Design the piece that lets a humanoid's leg roll sideways at the hip and carries the drive that turns the leg. We need 300 a year, for dry indoor use.

The datum is where the roll axis (y, backward) meets the upright yaw axis (z, up). The roll drive's flange faces forward at y = 64: a 22 mm spigot 2 high, six M5 threads on 46 mm with one at the bottom, and two 5 mm dowels level with the axis, standing out 6. In front, a 17 × 35 × 10 ball bearing sits in a plate whose rear face is y = −59, with its bore free for you. The yaw drive is 100 mm across and stands upward from z = −30; below that face it has an 80 mm pilot, six M4 threads on 92.5 mm and two 4 mm dowels at x = ±46.25.

Roll torque peaks at 200 N m. The leg's swing puts up to 2.2 kN, up or down, on the front bearing.

The torque enters at an upright wall and has to leave through a level floor, so the corner between them decides the shape. I mill it in one piece from 7075-T6 and anodise it. Wall and floor are 8 mm thick. Two gussets join them in the corners that the round drive leaves free, outside x = ±33, so the flange's screw heads have room between them.

The floor has the 80 mm pilot bore, and its M4 heads are sunk 4 mm from below, clear of whatever turns under it.

In front a 28 mm wide, 7 mm thick tongue rises to the roll axis and carries a 17.01 mm journal. It hides the lowest flange screw, so a 9.5 mm hole lets the driver through. That hole is the tongue's weakest section: 2.2 kN acting 9.5 mm ahead of its middle gives about 155 MPa with the direct load, under a third of 7075's yield, so it stands such a peak. But the load reverses, and the hole's edge then sees about 270 MPa against a fatigue strength near 160. So the tongue as drawn doesn't stand 2.2 kN at every swing, and will crack there in time. The hole has to go, and the tongue and the floor's front edge under it have to be 50 mm wide, with a 1 mm radius in the corner between them: the load then makes about 58 MPa in the tongue and 100 in that corner. The flange screws that the tongue hides are turned with an angled hex key from above, before the yaw drive goes in.

The model, in CadQuery:

```python
"""Hip cradle. Rolls between the roll module and the front bearing, and carries the yaw module. Two gussets lead the roll torque from the back wall into the floor."""

import math
import cadquery as cq

SNUG = 0.01  # a journal is this much over the bore of its rolling bearing: k5
DOWEL_PLAY = 0.03  # a dowel is pressed into one part; its hole in the other is reamed this much over size
LEAD = 0.4  # lead-in chamfer
CLEAR = {2: 2.4, 2.5: 2.9, 3: 3.4, 4: 4.5, 5: 5.5, 6: 6.6, 8: 9}
CAP_HEAD = {2: 3.8, 2.5: 4.5, 3: 5.5, 4: 7, 5: 8.5, 6: 10, 8: 13}  # ISO 4762


class M:
    """One size of joint module. Its mounting face is z = 0 and its output points to +z."""

    d = 100  # housing
    pilot = 80  # on the bearing cover
    hub = (60, 10, 22)  # diameter, height, pilot
    mount = (4, 6, 92.5, 90)  # housing screws: thread, count, circle; angle of the two dowels to each side
    out = (5, 6, 46)  # flange screws: thread, count, circle
    dowel = (5, 12, 46)  # two in the flange: diameter, length, circle
    case_dowel = 4  # diameter of the housing's dowels
    pilot_h = 2


YAW_FACE = -30
CRADLE_BACK, CRADLE_FRONT, CRADLE_T, CRADLE_FLOOR, CRADLE_R = 64, -58, 8, 8, 52
CRADLE_GUSSET = (33, 4, 10)  # one at each side of the back wall: x of its inner face, z of its top at the wall, y of its toe
FRONT_PLATE = (-66, -59)
HIP_BEARING = (17, 35, 10, 22.8)  # 6003


def polar(radius, angle, centre=(0, 0)):
    return (centre[0] + radius * math.cos(math.radians(angle)), centre[1] + radius * math.sin(math.radians(angle)))


def wrap(plane, *wheels):
    """The outline of a band laid anticlockwise round circles (u, v, radius)."""
    runs = []
    for (u0, v0, r0), (u1, v1, r1) in zip(wheels, wheels[1:] + wheels[:1]):
        normal = math.degrees(math.atan2(v1 - v0, u1 - u0) - math.acos((r0 - r1) / math.hypot(u1 - u0, v1 - v0)))
        runs.append((polar(r0, normal, (u0, v0)), polar(r1, normal, (u1, v1)), normal))
    band = plane.moveTo(*runs[-1][1])
    for k, (u, v, r) in enumerate(wheels):
        before, after = runs[k - 1], runs[k]
        turn = (after[2] - before[2]) % 360
        band = band.threePointArc(polar(r, before[2] + turn / 2, (u, v)), after[0]).lineTo(*after[1])
    return band.close()


def edge_at(*point):
    return cq.selectors.NearestToPointSelector(point)


floor, tongue, wall, (side, high, toe) = YAW_FACE - CRADLE_FLOOR, CRADLE_FRONT + 7, CRADLE_BACK - CRADLE_T, CRADLE_GUSSET
plan = ((0, 0, CRADLE_R), (CRADLE_R - 14, wall, CRADLE_T), (14 - CRADLE_R, wall, CRADLE_T), (0, 0, CRADLE_R), (-14, CRADLE_FRONT + 4, 4), (14, CRADLE_FRONT + 4, 4))
front = ((0, 0, 29), (-CRADLE_R, high - 4, 4), (-CRADLE_R, floor, 4), (CRADLE_R, floor, 4), (CRADLE_R, high - 4, 4))

base = cq.Workplane("XY", origin=(0, 0, floor))
top = cq.Workplane("XY", origin=(0, 0, YAW_FACE))
nose = cq.Workplane("XZ", origin=(0, CRADLE_FRONT, 0))

# Back wall and gussets
part = (
    cq.Workplane("YZ", origin=(-CRADLE_R - 1, 0, 0))
    .polyline([(toe - 12, floor), (CRADLE_BACK, floor), (CRADLE_BACK, 40), (wall, 40), (wall, high), (toe, YAW_FACE), (toe - 12, YAW_FACE)])
    .close()
    .extrude(2 * (CRADLE_R + 1))
    .edges(edge_at(0, wall, high)).fillet(6.5)
    .edges(edge_at(0, toe, YAW_FACE)).fillet(20)
    .intersect(wrap(cq.Workplane("XZ", origin=(0, CRADLE_BACK, 0)), *front).extrude(CRADLE_BACK - CRADLE_FRONT))
    .intersect(wrap(base, *plan).extrude(40 - floor))
    .cut(top.circle((M.d + 1.2) / 2).extrude(40 - YAW_FACE))
    .cut(top.center(0, wall / 2).rect(2 * side, wall).extrude(40 - YAW_FACE).edges("|Z").fillet(6.5))
)

# Floor, tongue and journal
part = (
    part.union(wrap(base, *plan).extrude(CRADLE_FLOOR))
    .union(
        nose.moveTo(-14, floor).lineTo(14, floor).lineTo(14, 0).threePointArc((0, 14), (-14, 0)).close()
        .extrude(CRADLE_FRONT - tongue)
    )
    .union(nose.circle((HIP_BEARING[3] - 0.4) / 2).extrude(CRADLE_FRONT - FRONT_PLATE[1]))
    .union(nose.circle((HIP_BEARING[0] + SNUG) / 2).extrude(CRADLE_FRONT - FRONT_PLATE[1] + HIP_BEARING[2] + 1))
    .faces("<Y").edges().chamfer(LEAD)
)

# Seat of the yaw module: pilot bore, screws with sunk heads, dowels
part = (
    part.faces("<Z").workplane(origin=(0, 0, 0))
    .hole(M.pilot, CRADLE_FLOOR)
    .edges(edge_at(0, 0, YAW_FACE)).chamfer(LEAD)
    .faces("<Z").workplane(origin=(0, 0, 0))
    .polarArray(M.mount[2] / 2, 90, 360, M.mount[1])
    .cboreHole(CLEAR[M.mount[0]], CAP_HEAD[M.mount[0]] + 1, M.mount[0], CRADLE_FLOOR)
    .faces("<Z").workplane(origin=(0, 0, 0))
    .pushPoints([(-M.mount[2] / 2, 0), (M.mount[2] / 2, 0)])
    .hole(M.case_dowel + DOWEL_PLAY, CRADLE_FLOOR)
)

# Seat on the roll module's flange: pilot recess, screws, dowels
part = (
    part.faces(">Y").workplane(origin=(0, 0, 0))
    .hole(M.hub[2], M.pilot_h + 0.5)
    .edges(edge_at(0, CRADLE_BACK, 0)).chamfer(LEAD)
    .faces(">Y").workplane(origin=(0, 0, 0))
    .polarArray(M.out[2] / 2, 180 / M.out[1], 360, M.out[1])
    .hole(CLEAR[M.out[0]], CRADLE_T)
    .faces(">Y").workplane(origin=(0, 0, 0))
    .pushPoints([(-M.dowel[2] / 2, 0), (M.dowel[2] / 2, 0)])
    .hole(M.dowel[0] + DOWEL_PLAY, CRADLE_T)
)

part = part.cut(nose.center(0, -M.out[2] / 2).circle(9.5 / 2).extrude(CRADLE_FRONT - tongue))  # for the driver

result = part
```
